This body joins a coolant pump's tank lid, motor and chamber stack, and leads coolant at 1.8 bar to a side outlet; 8,000 a year. With heights from the lid face, the lid takes rim 130, spigot 100 and four 7 mm holes on 115; the top chamber (opening 77.7, outside 87, O-ring 77 x 2) joins at -49; two opposite M6 studs, square to the outlet, 40.5 off axis and ending at -9, pull 1,000 N each; a 23 mm seal seat for a 12 mm shaft spans -4 to +3, draining to the tank. An IEC 71 B14 motor (spigot 70, four M6 on 85) sits at +78 over a 42 mm coupling, guards on the studs' sides need M4 holes 53 apart at +38.5 on flats 42 apart, and the outlet flange (four M8 on 51 x 24, O-ring 29 x 2) sits 64 out at +24.

Flanges, a coupling room and a bent wet passage in one body call for a casting. I choose grey iron, sand-cast on its side with two cores: one forms the wet room and riser, the other the coupling room.

Motor recess, seal bore and skirt spigot are turned about one axis, so the shaft runs true. The spigot is 77.5 mm, which leaves 0.1 mm a side in the chamber. The studs can't be threaded in from below once the stack hangs there, so each enters a 6.6 mm fork slot from the side; a 1.2 mm lip stops its washer from sliding out. The pockets round the forks leave 5 mm of iron to the wet room.

The riser is a 13 x 24 mm slot of about 275 mm². The motor bolts enter from below through 9.2 mm of iron, against milled seats. A 6 mm hole, sloping at 35 degrees, drains the coupling room inside the lid opening.

The part in FreeCAD (millimetres):

```python
"""Pump head."""

import FreeCAD as App
import Part
from FreeCAD import Vector
import math

STACK_R = 43.5
PITCH = 21
CHAMBERS = 9
FIRST_SEAM, TANK_FACE = 49, 287
NEST_R = 38.75
NEST_DEPTH = 6.9
FLOORS = [FIRST_SEAM - NEST_DEPTH + i * PITCH for i in range(CHAMBERS + 1)]
DRAFT, STOCK, CAST_FILLET, RIM_EDGE = 1.5, 2, 2, 0.5
TANK_D, TANK_T, TANK_SPIGOT, SPIGOT_H, TANK_PCD, TANK_HOLE = 130, 7, 100, 3, 115, 7  # DIN 5440 tank flange
MOTOR_FACE, TOP_D, TOP_T = 78, 120, 8
MOTOR_PCD, MOTOR_SPIGOT, MOTOR_RECESS, MOTOR_HOLE, SEAT_W, SEAT_Y, SEAT_Z = 85, 70, 3.5, 6.6, 13, 22, 68.8  # IEC 71 B14
BOLT_XY = MOTOR_PCD / 2 / math.sqrt(2)
STOOL_L, STOOL_W, WINDOW_W, COLLAR_R, COLLAR_Z = 75, 42, 42, 30, 11.5
ROOM_R, ROOM_FLOOR = 24, 9  # coupling space
WET_R, WET_FLATS, WET_TOP = 34, 54, -3
SKIRT_FLATS, SKIRT_STEP = 63, -20  # below the nut pockets the room is wider, for an even wall
SEAL_BORE, SEAL_TOP, THROAT = 23, 3, 19  # EN 12756 seat for a 12 mm shaft
OUTLET_Z, OUTLET_FACE, OUTLET_BORE, NECK_R = 24, 64, 22, 18
RISER_X, RISER = 36.5, (13, 24)  # passage up to the outlet
PAD_W, PAD_H, PAD_T, PAD_BOLTS = 69, 41, 13, (51, 24)
PAD_TAP_DEPTH = 17
GROOVE_D, GROOVE_W, GROOVE_DEPTH = 33.5, 3, 1.55
NUT_SEAT, NUT_POCKET, FORK_W, FORK_T, FORK_TIP, FORK_SLOT = -17, 32, 22, 7, 48.5, 6.6
FORK_LIP_Y, FORK_LIP_H = 45.7, 1.2  # a lip keeps the washer in the fork
STUD_POCKET_W, STUD_POCKET_Y, STUD_POCKET_Z = 14, 36.5, -45  # room under the stud while its nut draws the O-rings home
DRAIN_D, DRAIN_L, DRAIN_AT, DRAIN_SLOPE = 6, 36, (-46.5, 0, -7.5), 35
GUARD_Z = 38.5
GUARD_SCREWS = 53
GUARD_TAP_DEPTH, GUARD_DRILL_DEPTH = 8.5, 11
SKIRT_END = FLOORS[-1] - TANK_FACE
ORIGIN, X, Y, Z = Vector(0, 0, 0), Vector(1, 0, 0), Vector(0, 1, 0), Vector(0, 0, 1)


def rectangle(x0, x1, z0, z1, y, corner=0):
    """A rectangular wire across the y axis, with round corners if asked."""
    def at(x, z):
        return Vector(x, y, z)

    if not corner:
        return Part.makePolygon([at(x0, z0), at(x1, z0), at(x1, z1), at(x0, z1), at(x0, z0)])
    c, m = corner, corner * (1 - math.sqrt(0.5))
    return Part.Wire([
        Part.makeLine(at(x0 + c, z0), at(x1 - c, z0)),
        Part.Arc(at(x1 - c, z0), at(x1 - m, z0 + m), at(x1, z0 + c)).toShape(),
        Part.makeLine(at(x1, z0 + c), at(x1, z1 - c)),
        Part.Arc(at(x1, z1 - c), at(x1 - m, z1 - m), at(x1 - c, z1)).toShape(),
        Part.makeLine(at(x1 - c, z1), at(x0 + c, z1)),
        Part.Arc(at(x0 + c, z1), at(x0 + m, z1 - m), at(x0, z1 - c)).toShape(),
        Part.makeLine(at(x0, z1 - c), at(x0, z0 + c)),
        Part.Arc(at(x0, z0 + c), at(x0 + m, z0 + m), at(x0 + c, z0)).toShape(),
    ])


def tapered(width, z0, z1, sections, x=0, corner=0):
    """A block through sections given as (y, growth to every side)."""
    wires = [rectangle(x - width / 2 - grow, x + width / 2 + grow, z0 - grow, z1 + grow, y, corner + grow if corner else 0)
             for y, grow in sections]
    return Part.makeLoft(wires, True, True)


def drafted(width, z0, z1, reach, x=0, corner=0, hollow=False):
    """A block that stands out to both sides of the parting plane y = 0, with draft."""
    grow = reach * math.tan(math.radians(DRAFT if hollow else -DRAFT))
    return tapered(width, z0, z1, [(-reach, grow), (0, 0), (reach, grow)], x, corner)


def disc(d, z0, z1):
    """A round flange, z0 to z1 thick where its rim is farthest from the parting."""
    swell = math.tan(math.radians(DRAFT)) * d / 2
    block = drafted(d + 10, z0 - swell, z1 + swell, d / 2 + 1)
    return block.common(Part.makeCylinder(d / 2, 400, Vector(0, 0, -200)))


def turned(profile):
    """The solid of revolution about z of a closed profile, as (r, z)."""
    points = [Vector(r, 0, z) for r, z in profile]
    return Part.Face(Part.makePolygon(points + points[:1])).revolve(ORIGIN, Z, 360)


def strap_lug():
    """On the -y side: the pockets for the strap's nut and stud, and the lug between them."""
    slope = math.tan(math.radians(DRAFT))
    end = TANK_SPIGOT / 2 + STOCK + 1
    pockets = []
    for y, width, z0, z1 in ((NUT_POCKET, TANK_SPIGOT, NUT_SEAT + STOCK, -SPIGOT_H - 0.5),
                             (STUD_POCKET_Y, STUD_POCKET_W, STUD_POCKET_Z, NUT_SEAT - FORK_T + 1)):
        pockets.append(tapered(width, z0, z1, [(-y, 0), (-end, (end - y) * slope)], corner=3))
    root, z0 = NUT_POCKET - 1, NUT_SEAT - FORK_T - 0.5
    lug = tapered(FORK_W + 1, z0, z0 + FORK_T + STOCK + 1, [(-root, 0), (-FORK_TIP, (root - FORK_TIP) * slope)], corner=3)
    lug = lug.makeFillet(2, [e for e in lug.Edges if e.CenterOfMass.y < -FORK_TIP + 0.01])
    return pockets, lug


def stool_foot(d, t):
    """A flange, t thick over its machined face, and one end of the motor stool that blends into it."""
    foot = drafted(STOOL_L, 2, MOTOR_FACE / 2 + 5, STOOL_W / 2)
    foot = foot.makeFillet(CAST_FILLET, [e for e in foot.Edges
                                         if abs(e.CenterOfMass.y) > STOOL_W / 2 - 0.01 and abs(e.CenterOfMass.x) > 1])
    foot = foot.fuse(disc(d, -STOCK, t)).removeSplitter()
    # the line where the stool meets the flange
    seam = [e for e in foot.Edges if t < e.CenterOfMass.z < t + 2
            and abs(e.CenterOfMass.x) < STOOL_L / 2 + 1 and abs(e.CenterOfMass.y) < STOOL_W / 2 + 1]
    return foot.makeFillet(CAST_FILLET, seam)


def head_casting():
    """The solid casting, with its machining stock."""
    spigot, under = TANK_SPIGOT / 2 + STOCK, MOTOR_FACE - TOP_T
    pockets, lug = strap_lug()
    head = stool_foot(TANK_D, TANK_T)
    top = stool_foot(TOP_D + 2 * STOCK, TOP_T).mirror(Vector(0, 0, MOTOR_FACE / 2), Z)
    head = head.fuse(top).removeSplitter()
    # neck of the outlet
    sides = Part.makePolygon([Vector(0, -NECK_R, OUTLET_Z), Vector(0, -NECK_R, 3), Vector(0, NECK_R, 3), Vector(0, NECK_R, OUTLET_Z)])
    arch = Part.Arc(Vector(0, NECK_R, OUTLET_Z), Vector(0, 0, OUTLET_Z + NECK_R), Vector(0, -NECK_R, OUTLET_Z)).toShape()
    neck = Part.Face(Part.Wire(sides.Edges + [arch])).extrude(Vector(OUTLET_FACE - PAD_T + 4, 0, 0))
    head = head.fuse(neck).removeSplitter()
    head = head.fuse(Part.makeCylinder(COLLAR_R, COLLAR_Z)).removeSplitter()
    head = head.cut(drafted(WINDOW_W, COLLAR_Z + 0.5, under - 2.5, COLLAR_R + 1, corner=3, hollow=True)).removeSplitter()
    pad = drafted(PAD_T + STOCK + 1, OUTLET_Z - PAD_H / 2, OUTLET_Z + PAD_H / 2, PAD_W / 2, OUTLET_FACE + (STOCK + 1 - PAD_T) / 2, corner=2)
    head = head.fuse(pad).removeSplitter()
    head = head.fuse([drafted(SEAT_W, SEAT_Z - STOCK - 0.5, under + 3, BOLT_XY + SEAT_W / 2, x, corner=2)
                      for x in (-BOLT_XY, BOLT_XY)]).removeSplitter()  # pads for the motor bolts

    skirt = disc(2 * STACK_R, SKIRT_END - STOCK, 0)
    skirt = skirt.fuse(turned([(0, -12), (STACK_R - 1, -12), (spigot, -SPIGOT_H), (spigot, 0), (0, 0)])).removeSplitter()
    # swelling round the passage
    skirt = skirt.fuse(Part.makeCone(22, 30.5, 24, Vector(20, 0, -SPIGOT_H - 1 - 24))).removeSplitter()
    skirt = skirt.cut(pockets + [p.rotated(ORIGIN, Z, 180) for p in pockets]).removeSplitter()
    skirt = skirt.fuse([lug, lug.rotated(ORIGIN, Z, 180)]).removeSplitter()
    return head.fuse(skirt).removeSplitter()


def wet_room(flats, z0, top):
    """A round room with two flats, its corners and its ceiling rounded."""
    def at(px, py):
        return Vector(px, py, z0)

    corner = 6
    reach = WET_R - corner
    h = flats / 2
    y = h - corner
    x = math.sqrt(reach ** 2 - y ** 2)
    middle = (math.atan2(y, x) + math.pi / 2) / 2
    mx, my = x + corner * math.cos(middle), y + corner * math.sin(middle)
    rx, ry = x * WET_R / reach, y * WET_R / reach
    plan = Part.Wire([
        Part.makeLine(at(-x, -h), at(x, -h)),
        Part.Arc(at(x, -h), at(mx, -my), at(rx, -ry)).toShape(),
        Part.Arc(at(rx, -ry), at(WET_R, 0), at(rx, ry)).toShape(),
        Part.Arc(at(rx, ry), at(mx, my), at(x, h)).toShape(),
        Part.makeLine(at(x, h), at(-x, h)),
        Part.Arc(at(-x, h), at(-mx, my), at(-rx, ry)).toShape(),
        Part.Arc(at(-rx, ry), at(-WET_R, 0), at(-rx, -ry)).toShape(),
        Part.Arc(at(-rx, -ry), at(-mx, -my), at(-x, -h)).toShape(),
    ])
    room = Part.Face(plan).extrude(Vector(0, 0, top - z0))
    return room.makeFillet(4, [e for e in room.Edges if e.CenterOfMass.z > top - 0.01])


def riser_section(x, z):
    """A slot along y, centred at x."""
    w = RISER[0] / 2
    l = RISER[1] / 2 - w
    return Part.Wire([
        Part.makeLine(Vector(x + w, -l, z), Vector(x + w, l, z)),
        Part.Arc(Vector(x + w, l, z), Vector(x, l + w, z), Vector(x - w, l, z)).toShape(),
        Part.makeLine(Vector(x - w, l, z), Vector(x - w, -l, z)),
        Part.Arc(Vector(x - w, -l, z), Vector(x, -l - w, z), Vector(x + w, -l, z)).toShape(),
    ])


def wet_core(stand_out=5):
    # the room over the stack, and the passage from it to the outlet
    core = wet_room(SKIRT_FLATS, SKIRT_END - stand_out, SKIRT_STEP)
    core = core.fuse(wet_room(WET_FLATS, SKIRT_END - stand_out, WET_TOP)).removeSplitter()
    drain = Vector(*DRAIN_AT)
    metal = Part.makeBox(100, 100, 30, drain + Vector(-50, -50, -DRAIN_D / 2 - 5))
    core = core.cut(metal.rotated(drain, Y, -DRAIN_SLOPE)).removeSplitter()  # metal round the drain
    top = OUTLET_Z + OUTLET_BORE / 2 + 0.5
    riser = Part.makeLoft([riser_section(x, z) for x, z in ((RISER_X - 10, -28), (RISER_X, -6), (RISER_X, top))], True, True)
    riser = riser.makeFillet(6, [e for e in riser.Edges if e.CenterOfMass.z > top - 0.01])
    core = core.fuse(riser).removeSplitter()
    bore = Part.makeCylinder(OUTLET_BORE / 2, OUTLET_FACE + stand_out - RISER_X, Vector(RISER_X, 0, OUTLET_Z), X)
    return core.fuse(bore).removeSplitter()


def room_core(stand_out=5):
    # the coupling space
    core = Part.makeCylinder(ROOM_R, MOTOR_FACE + stand_out - ROOM_FLOOR, Vector(0, 0, ROOM_FLOOR))
    return core.makeFillet(1.5, [e for e in core.Edges if e.CenterOfMass.z < ROOM_FLOOR + 0.01])


def skirt_profile():
    """Turned end of the skirt, as (r, z): it nests in the top chamber."""
    shoulder = SKIRT_END + NEST_DEPTH
    return [(NEST_R - 0.8, SKIRT_END), (NEST_R, SKIRT_END + 1.4), (NEST_R, shoulder), (STACK_R - RIM_EDGE, shoulder), (STACK_R + 1, shoulder + RIM_EDGE + 1)]


def tank_face_profile():
    """Spigot, tank face and the chamfer that runs out through its cast rim, as (r, z)."""
    spigot, rim = TANK_SPIGOT / 2, TANK_D / 2
    return [(spigot, skirt_profile()[-1][1]), (spigot, 0), (rim - RIM_EDGE, 0), (rim + 1, RIM_EDGE + 1)]


def motor_rim_profile():
    """Rim of the motor flange, as (r, z): its lower chamfer runs out through the cast underside."""
    rim, under = TOP_D / 2, MOTOR_FACE - TOP_T
    return [(rim - RIM_EDGE, MOTOR_FACE), (rim, MOTOR_FACE - RIM_EDGE), (rim, under + RIM_EDGE), (rim - RIM_EDGE - STOCK, under - STOCK)]


far, under = TANK_D, MOTOR_FACE - TOP_T
head = head_casting()
head = head.cut([wet_core(), room_core()]).removeSplitter()

# turned faces
head = head.cut([
    turned([(0, SKIRT_END - 9), (far, SKIRT_END - 9), (far, RIM_EDGE + 1), *tank_face_profile()[::-1],
            *skirt_profile()[::-1], (0, SKIRT_END)]),
    turned([(0, MOTOR_FACE - MOTOR_RECESS), (MOTOR_SPIGOT / 2, MOTOR_FACE - MOTOR_RECESS), (MOTOR_SPIGOT / 2, MOTOR_FACE),
            *motor_rim_profile(), (far, under - STOCK), (far, MOTOR_FACE + 9), (0, MOTOR_FACE + 9)]),
    turned([(0, WET_TOP - 1), (SEAL_BORE / 2 + 1, WET_TOP - 1), (SEAL_BORE / 2, WET_TOP + 1), (SEAL_BORE / 2, SEAL_TOP),
            (THROAT / 2, SEAL_TOP), (THROAT / 2, ROOM_FLOOR + 1), (0, ROOM_FLOOR + 1)]),
]).removeSplitter()

tank_xy = TANK_PCD / 2 / math.sqrt(2)
sink = TANK_HOLE / 2 + RIM_EDGE
holes = []
for sx in (-1, 1):
    for sy in (-1, 1):
        at = Vector(sx * tank_xy, sy * tank_xy, 0)
        holes.append(Part.makeCylinder(TANK_HOLE / 2, TANK_T + 3, at))
        holes.append(Part.makeCone(sink, 0, sink, at))
        holes.append(Part.makeCylinder(MOTOR_HOLE / 2, TOP_T + 4, Vector(sx * BOLT_XY, sy * BOLT_XY, MOTOR_FACE - TOP_T - 4)))
head = head.cut(holes).removeSplitter()

head = head.cut(Part.makeBox(10, far, far, Vector(OUTLET_FACE, -far / 2, OUTLET_Z - far / 2))).removeSplitter()
groove_at = Vector(OUTLET_FACE - GROOVE_DEPTH, 0, OUTLET_Z)
groove = Part.makeCylinder(GROOVE_D / 2, GROOVE_DEPTH, groove_at, X)
groove = groove.cut(Part.makeCylinder(GROOVE_D / 2 - GROOVE_W, GROOVE_DEPTH, groove_at, X))
taps = [Part.makeCylinder(4, PAD_TAP_DEPTH, Vector(OUTLET_FACE - PAD_TAP_DEPTH, y, OUTLET_Z + z), X)  # M8
        for y in (-PAD_BOLTS[0] / 2, PAD_BOLTS[0] / 2) for z in (-PAD_BOLTS[1] / 2, PAD_BOLTS[1] / 2)]
head = head.cut([groove] + taps).removeSplitter()

# cuts on the -y side, repeated on the +y side
seats = [Part.makeBox(SEAT_W + 2, 40, 4, Vector(x - SEAT_W / 2 - 1, -SEAT_Y - 40, SEAT_Z - 4))
         for x in (-BOLT_XY, BOLT_XY)]  # seats of the motor bolts
fork = [
    Part.makeBox(2 * STACK_R, 40, 4, Vector(-STACK_R, -NUT_POCKET - 40.5, NUT_SEAT + FORK_LIP_H)),  # top of the fork's lip
    Part.makeBox(FORK_SLOT, 40, FORK_T + 4, Vector(-FORK_SLOT / 2, -STUD_POCKET_Y - 40.5, NUT_SEAT - FORK_T - 2)),
]
nut_seat = Part.makeBox(2 * STACK_R, FORK_LIP_Y - NUT_POCKET - 0.5, 4, Vector(-STACK_R, -FORK_LIP_Y, NUT_SEAT))  # seat of the strap nut
guard = []
for x in (-GUARD_SCREWS / 2, GUARD_SCREWS / 2):
    at = Vector(x, -STOOL_W / 2, GUARD_Z)
    guard.append(Part.makeCylinder(2, GUARD_TAP_DEPTH, at, Y))  # M4
    guard.append(Part.makeCylinder(1.65, GUARD_DRILL_DEPTH, at, Y))
for angle in (0, 180):
    for tools in (seats + fork, [nut_seat], guard):
        head = head.cut([tool.rotated(ORIGIN, Z, angle) for tool in tools]).removeSplitter()

slope = math.radians(DRAIN_SLOPE)
along = Vector(math.cos(slope), 0, math.sin(slope))
head = head.cut(Part.makeCylinder(DRAIN_D / 2, DRAIN_L + 3, Vector(*DRAIN_AT) - along * 3, along)).removeSplitter()

result = head
Part.show(result)
```
